- Job: a little buoyancy on a gripper's finger, inside its chain cover, to offset the chain's weight.
- Datum: x along the finger from its base joint, y across it, z from the link's side face.
- Height: a strut lies at z = 38.8.
- Chain: its two runs have their inner edges at y = ±20.8. The far sprocket, 31.8 mm in radius, is centred on x = 309.6.
- Cover bosses of 15 mm stand through the space at x = 100, 157, 216 and 240, all on y = 0. The last two move outward by up to 8 mm as the chain is tightened.
- Link and fork: the link's side face ends at x = 203, and below y = -8 already at x = 188. From x = 207 a fork continues it, flush. The fork carries the last two bosses and the far sprocket, and slides outward with them.
- A sensor fills the space up to x = 91.
- Sea water at 1.0 MPa.
- Quantity: 16 a year.

A plain block between the chain's runs uses the space best. It is routed from rigid closed-cell foam that is rated for at least 1.0 MPa of water, as soft foam would be crushed, and is 33.6 mm wide and 38 mm high, which leaves 4 mm to each run and 0.8 mm under the strut. It starts at x = 110, just past the first boss, and ends 5 mm short of the sprocket's teeth.

The fixed boss at x = 157 gets a 20 mm hole. The two that move share one slot, 22 mm wide, so they can travel their 8 mm and still have 3.5 mm to spare at the end. Beside the slot 5.8 mm of foam remains on each side; that is thin, but it carries only the lift of the block's own end, about 0.4 N, which stresses it to some 0.03 MPa. This end lies over the fork and must stay free of glue, or the chain can't be tightened: the block is bonded to the link alone, from x = 110 to x = 185.

It displaces about 0.15 litres.

The model, in CadQuery:

```python
"""Casing float. Lies between the two runs of the knuckle's chain, round the casings' bosses.."""

import math
import cadquery as cq

PITCH_10B, ROLLER_10B, PLATE_H_10B = 15.875, 10.16, 14.7
KNUCKLE_TEETH = 11
KNUCKLE_LINKS = 50
UPPER_L = (KNUCKLE_LINKS - KNUCKLE_TEETH) / 2 * PITCH_10B
KNUCKLE_HUB = 17
END_PLAY = 0.3
THIN_FLANGE = 1.5
CASING_CHAIN_Z = 60
TAKE_UP = 8
STRUT_Z = CASING_CHAIN_Z + KNUCKLE_HUB + END_PLAY + THIN_FLANGE
LINK_W = 80
ROOT_CASING_SCREWS, END_CASING_SCREWS = (100, 157), (216, 240)
BOSS_D = 15


def pitch_r(teeth):
    return PITCH_10B / 2 / math.sin(math.pi / teeth)


def tip_r(teeth):
    return round(pitch_r(teeth) + (1.1 * PITCH_10B - ROLLER_10B) / 2, 1)


BOSS_HOLE = BOSS_D + 5
CASING_FLOAT_H = math.floor(STRUT_Z - LINK_W / 2)

x0, x1, half = ROOT_CASING_SCREWS[0] + BOSS_HOLE / 2, UPPER_L - tip_r(KNUCKLE_TEETH) - 5, pitch_r(KNUCKLE_TEETH) - PLATE_H_10B / 2 - 4

# The end casing's bosses slide in the slot as the fork is jacked out.
slot_x0, slot_x1 = END_CASING_SCREWS[0], END_CASING_SCREWS[1] + TAKE_UP
slot_w = BOSS_HOLE + 2

result = (
    cq.Workplane("XY")
    .box(x1 - x0, 2 * half, CASING_FLOAT_H, centered=(False, True, False))
    .translate((x0, 0, 0))
    .edges("|Z")
    .fillet(5)
    .faces(">Z")
    .workplane(origin=(0, 0, 0))
    .pushPoints([(ROOT_CASING_SCREWS[1], 0)])
    .hole(BOSS_HOLE)
    .faces(">Z")
    .workplane(origin=(0, 0, 0))
    .pushPoints([((slot_x0 + slot_x1) / 2, 0)])
    .slot2D(slot_x1 - slot_x0 + slot_w, slot_w)
    .cutThruAll()
)
```
